- Joins the exhaust pipe of a piston engine to the engine's outlet, and must come off for service.
- Datum: the axis of the outlet.
- The outlet face has two M8 tapped holes, at 42 either side of the axis, and takes a flat gasket with a 48 bore.
- The pipe's end is stainless tube, 50 outside with a 1 mm wall. A flexible length behind it keeps the pipe's weight and growth off this joint.
- Locking washers of 13.5 diameter go under the screw heads.
- Hot gas, about 600 °C at the metal, with engine vibration and rain on a hot surface.
- 40 a year.

Two screws and a round pipe suggest a lozenge: a disc of 31 mm radius round the pipe, running in straight flanks to an 11 mm radius at each screw. It measures 106 by 62 mm.

I laser-cut it from 4 mm stainless 304, which welds to the pipe without a change of alloy and stands this heat. The flat blank needs no other forming.

The middle hole is 50.2 mm, so the tube slips in with 0.1 mm all round for a clean weld. About 6 mm of metal remains round it at the narrowest place. The 9 mm screw holes sit 42 mm out. From the pipe's wall to the edge of a washer there is 10 mm, enough for the weld bead and a key. Outside each washer another 4 mm of flange remains.

The part in CadQuery (millimetres):

```python
"""Tailpipe flange."""

import math
import cadquery as cq

CLEAR = {3: 3.4, 4: 4.5, 5: 5.5, 6: 6.6, 8: 9, 10: 11, 12: 13.5}
TAILPIPE_D = 50
TAILPIPE_BOLTS = ((-42, 0), (42, 0))
EXHAUST_FLANGE_T = 4


def exhaust_flange(plane="XY"):
    """The outline of a band round the pipe and the two bolts."""
    (left, _), (right, _) = TAILPIPE_BOLTS
    end_r, middle_r = 11, 31
    way = math.acos((middle_r - end_r) / right)
    c, s = math.cos(way), math.sin(way)
    return (
        cq.Workplane(plane)
        .moveTo(right + end_r * c, -end_r * s)
        .threePointArc((right + end_r, 0), (right + end_r * c, end_r * s))
        .lineTo(middle_r * c, middle_r * s)
        .threePointArc((0, middle_r), (-middle_r * c, middle_r * s))
        .lineTo(left - end_r * c, end_r * s)
        .threePointArc((left - end_r, 0), (left - end_r * c, -end_r * s))
        .lineTo(-middle_r * c, -middle_r * s)
        .threePointArc((0, -middle_r), (middle_r * c, -middle_r * s))
        .close()
    )


result = (
    exhaust_flange()
    .extrude(EXHAUST_FLANGE_T)
    .faces(">Z")
    .workplane(origin=(0, 0, EXHAUST_FLANGE_T))
    .hole(TAILPIPE_D + 0.2)
    .pushPoints(TAILPIPE_BOLTS)
    .hole(CLEAR[8])
)
```
